Two of these carry a 132 g toy aircraft on the ground, one on each side. Beginners land hard: at 15 g, each of the four points where a skid meets the belly takes 4.9 N, and now and then one takes far more.

Set x = 0 on the aircraft's centreline, y = 0 at the skid's middle and z = 0 at the seats. The belly has two seats at y ±33, each with a 2.55 mm hole, 4 deep, at x 38, and a pilot for a 1.4 × 5 tapping screw at x 32.5.

The floor should be 41 mm below the seats, since motors and camera hang down 22 mm. For a steady stand the two skids should touch down at least 95 mm apart. Customers replace them with a screwdriver. 200,000 a year, used indoors and on grass.

A skid should give and spring back, so I choose polypropylene, injection moulded in one piece: a runner that bends up into two legs.

The legs splay from x 38 at the belly to x 54 at the floor. Two skids then stand 108 mm apart. The splay makes a 16 mm lever, so I lay the section's long side across the aircraft: an oval 6 mm wide and 2.8 thick. Just under the belly the leg leans by about 31°, so square to its own axis it is only 5.1 mm wide, and the lever there is 15 mm. At 4.9 N it sees 4.9 × 15 / 7.3 mm³, or about 10 MPa. A landing on one leg alone brings about 40 MPa, and the leg stays bent. I accept that for a spare part.

The runner is 66 mm long and turns into the legs through 7 mm bends, which slide over grass.

On top of each leg a 2.2 mm peg takes the sideways load. A lug reaches inward to the screw, 5.5 mm away, and is 2 mm thick there.

The part in CadQuery (millimetres):

```python
"""Skid. Here z = 0 is the floor, and the belly's seats are at z = 41."""

import math
import cadquery as cq

DRAFT = 0.75
CLEAR = 1.6
EAR = 2
LEAD_IN = 0.4
SKID_SPLAY = [(1.4, 54), (18, 48.6), (32.5, 43), (41, 38)]
SKID_L = 66
SKID_BEND = 7
SKID_W = 6
SKID_T = 2.8
SKID_TOP, SKID_X = SKID_SPLAY[-1]
SKID_PEG, SKID_SCREW = 2.2, SKID_X - 5.5


def blend(knots, values, at):
    """The value at `at` on a smooth curve through `values`."""
    steps = [b - a for a, b in zip(knots, knots[1:])]
    rates = [(b - a) / h for a, b, h in zip(values, values[1:], steps)]
    inner = [(p * k + q * h) / (h + k) for p, q, h, k in zip(rates, rates[1:], steps, steps[1:])]
    slopes = [rates[0], *inner, rates[-1]]
    i = min(max(sum(knot <= at for knot in knots) - 1, 0), len(steps) - 1)
    h, t = steps[i], (at - knots[i]) / steps[i]
    a, b, p, q = values[i], values[i + 1], slopes[i], slopes[i + 1]
    return (1 + 2 * t) * (1 - t) ** 2 * a + t * (1 - t) ** 2 * h * p + t * t * (3 - 2 * t) * b + t * t * (t - 1) * h * q


def oval(centre, pull, across):
    """A rounded section with these half axes."""
    bulge = across * (4 / 3)
    return cq.Wire.assembleEdges([
        cq.Edge.makeBezier([centre + pull * s, centre + (pull + bulge) * s, centre + (bulge - pull) * s, centre - pull * s])
        for s in (1, -1)
    ])


def peg(d, root, tip, draft=DRAFT):
    """A drafted pin along z, with a lead-in."""
    neck = tip - LEAD_IN
    return (
        cq.Workplane("XZ")
        .polyline([
            (0, root),
            (d / 2 + (neck - root) * math.tan(math.radians(draft)), root),
            (d / 2, neck),
            (d / 2 - LEAD_IN * math.tan(math.radians(35)), tip),
            (0, tip),
        ])
        .close()
        .revolve(360, (0, 0, 0), (0, 1, 0))
    )


def splay(z):
    return blend([row[0] for row in SKID_SPLAY], [row[1] for row in SKID_SPLAY], z)


half, low, sections = SKID_L / 2, SKID_T / 2, []
path = (
    cq.Workplane("YZ")
    .moveTo(-half, SKID_TOP - 0.4)
    .lineTo(-half, low + SKID_BEND)
    .tangentArcPoint((SKID_BEND, -SKID_BEND))
    .lineTo(half - SKID_BEND, low)
    .tangentArcPoint((SKID_BEND, SKID_BEND))
    .lineTo(half, SKID_TOP - 0.4)
    .wire()
    .val()
)
for k in range(65):
    p, way = path.positionAt(k / 64), path.tangentAt(k / 64)
    sections.append(oval(cq.Vector(splay(p.z), p.y, p.z), cq.Vector(SKID_W / 2, 0, 0), cq.Vector(0, -way.z, way.y) * low))

slope = math.tan(math.radians(DRAFT))
under = SKID_TOP - EAR - (SKID_X - SKID_SCREW) * slope
x0, x1 = SKID_SCREW - 2, SKID_X + 4.8
in0, in1 = (SKID_X - x0) * slope, (x1 - SKID_X) * slope
side = (
    cq.Workplane("XZ")
    .polyline([(x0, under + in0), (SKID_X, under), (x1, under + in1), (x1, SKID_TOP), (x0, SKID_TOP)])
    .close()
    .extrude(3, both=True)
)
lug = (
    cq.Workplane("XY", origin=(0, 0, under - 1))
    .polyline([(x0, in0 - 2), (SKID_X, -2), (x1, in1 - 2), (x1, 2 - in1), (SKID_X, 2), (x0, 2 - in0)])
    .close()
    .extrude(SKID_TOP + 1 - (under - 1))
    .edges("|Z and (<X or >X)")
    .fillet(1.4)
    .intersect(side)
)
screw = cq.Workplane("XY", origin=(SKID_SCREW, 0, SKID_TOP + 1)).circle(CLEAR / 2).extrude(-EAR - 2)
lug = lug.cut(screw).union(peg(SKID_PEG, SKID_TOP, SKID_TOP + 3.5).translate((SKID_X, 0, 0)))

skid = cq.Workplane(obj=cq.Solid.makeLoft(sections))
for y in (half, -half):  # lugs and pegs
    skid = skid.union(lug.translate((0, y, 0)))

result = skid
```
